At the end of a robot's arm, a cup holds the gripper's actuator and carries the palm below. Sixty a year, indoors.

Datum: the underside of the wrist yoke and the arm's axis. The yoke is 82 mm across, is hollow above, and has four M3 threads on a 74 mm circle, at 45 degrees.

The actuator is a drum 46 mm across and 44 long, with stepped ends that stay within 33.3 mm of the arm's axis. It lies crosswise (x), with its axis 9 mm below the datum and its foot 32 mm below. It goes in from above and has four M3 threads in the foot, at x -18 and 4, y ±9.

The palm hangs underneath on three M3 screws at (-13, -24), (13, -24) and (0, 27). They come from below.

A link 3 mm thick runs down at x 17.8 to 20.8 and sweeps y 1.3 to 14. The wrist can load the hand with 17 N m.

The drum's corners reach 33 mm from the axis, so a 68 mm bore just takes it inside the arm's 82 mm outline. With a 4 mm floor under the actuator's foot the cup is 36 mm high.

It is milled from 6061. Strength isn't the issue: 17 N m over four screws 52 mm apart is about 160 N each. Weight at the end of the arm matters more. So four pockets thin the wall to 2.5 mm, and full thickness is kept only in four pillars. Long M3 screws run up through these from below into the yoke, with their heads sunk.

The actuator's screws are countersunk in the floor, so that the palm lies flat against it. The palm's own three screws have threads in the floor.

A slot of 4.2 x 26 mm lets the link through, with 0.3 mm or more at its faces and about 3 mm or more at its edges.

The model, in CadQuery:

```python
"""Hand cup. The arm's last cylinder, which holds the gripper's actuator."""

import math
import cadquery as cq

CLEARANCE = {2.5: 2.9, 3: 3.4, 4: 4.5, 5: 5.5, 6: 6.6}
SUNK_HEAD = 2.24  # ISO 10642, in diameters
SUNK = 0.3  # the actuator's screw heads lie this far under the face; those of the long screws lie flush
CORNER = 4.2  # the pockets' inside corners are 1 mm more, 5.2

FOUR = (45, 135, 225, 315)
SQUARE = (0, 90, 180, 270)
TIE_PCD = 74
TIE = 3
ARM_ROUND = 82
CUP_HEIGHT, CUP_BORE, CUP_FLOOR, CUP_WALL = 36, 68, 4, 2.5
GRIP_FACE = 14
GRIP_SCREWS = [(x, y) for x in (-18, 4) for y in (-9, 9)]
CRANK_THICKNESS = 3.5
LINK_THICKNESS = 3.04
LINK_PLAY = 0.3
PALM_SCREWS = [(-13, -24), (13, -24), (0, 27)]


def polar(radius, angle):
    return radius * math.cos(math.radians(angle)), radius * math.sin(math.radians(angle))


def circle_of(diameter, angles):
    return [polar(diameter / 2, a) for a in angles]


def sector(inner, outer, start, end, radius, depth):
    """A piece of a ring, with round corners all round, from z = 0 down."""
    middle = (start + end) / 2
    return (
        cq.Workplane("XY")
        .moveTo(*polar(inner, start))
        .threePointArc(polar(inner, middle), polar(inner, end))
        .lineTo(*polar(outer, end))
        .threePointArc(polar(outer, middle), polar(outer, start))
        .close()
        .extrude(-depth)
        .edges("|Z")
        .fillet(radius)
    )


LINK_SLOT = (GRIP_FACE + CRANK_THICKNESS - 0.6, GRIP_FACE + CRANK_THICKNESS + LINK_THICKNESS + 2 * LINK_PLAY)


def cup_profile():
    r, bore = ARM_ROUND / 2, CUP_BORE / 2
    return [(0, -CUP_HEIGHT), (r - 0.3, -CUP_HEIGHT), (r, 0.3 - CUP_HEIGHT), (r, 0), (bore, 0), (bore, CUP_FLOOR - CUP_HEIGHT), (0, CUP_FLOOR - CUP_HEIGHT)]


cup = cq.Workplane("XZ").polyline(cup_profile()).close().revolve(360, (0, 0, 0), (0, 1, 0))

for angle in SQUARE:
    cup = cup.cut(sector(CUP_BORE / 2 - 8, ARM_ROUND / 2 - CUP_WALL, angle - 36, angle + 36, CORNER + 1, CUP_HEIGHT - CUP_FLOOR))

link_slot = (
    cq.Workplane("XY", origin=(sum(LINK_SLOT) / 2, (17 - 9) / 2, -CUP_HEIGHT))
    .rect(LINK_SLOT[1] - LINK_SLOT[0], 17 + 9)
    .extrude(CUP_FLOOR)
    .edges("|Z")
    .fillet(1.7)
)
cup = cup.cut(link_slot)

# The screws enter from below; both patterns are symmetric about the x axis
underside = cq.Workplane(cq.Plane(origin=(0, 0, -CUP_HEIGHT), xDir=(1, 0, 0), normal=(0, 0, -1)))
cup = (
    cup.copyWorkplane(underside)
    .pushPoints(circle_of(TIE_PCD, FOUR))
    .cskHole(CLEARANCE[TIE], SUNK_HEAD * TIE, 90)
    .copyWorkplane(underside)
    .pushPoints(GRIP_SCREWS)
    .cskHole(CLEARANCE[3], SUNK_HEAD * 3 + 2 * SUNK, 90)
    .copyWorkplane(cq.Workplane("XY"))
    .pushPoints(PALM_SCREWS)
    .hole(3)
)

result = cup
```
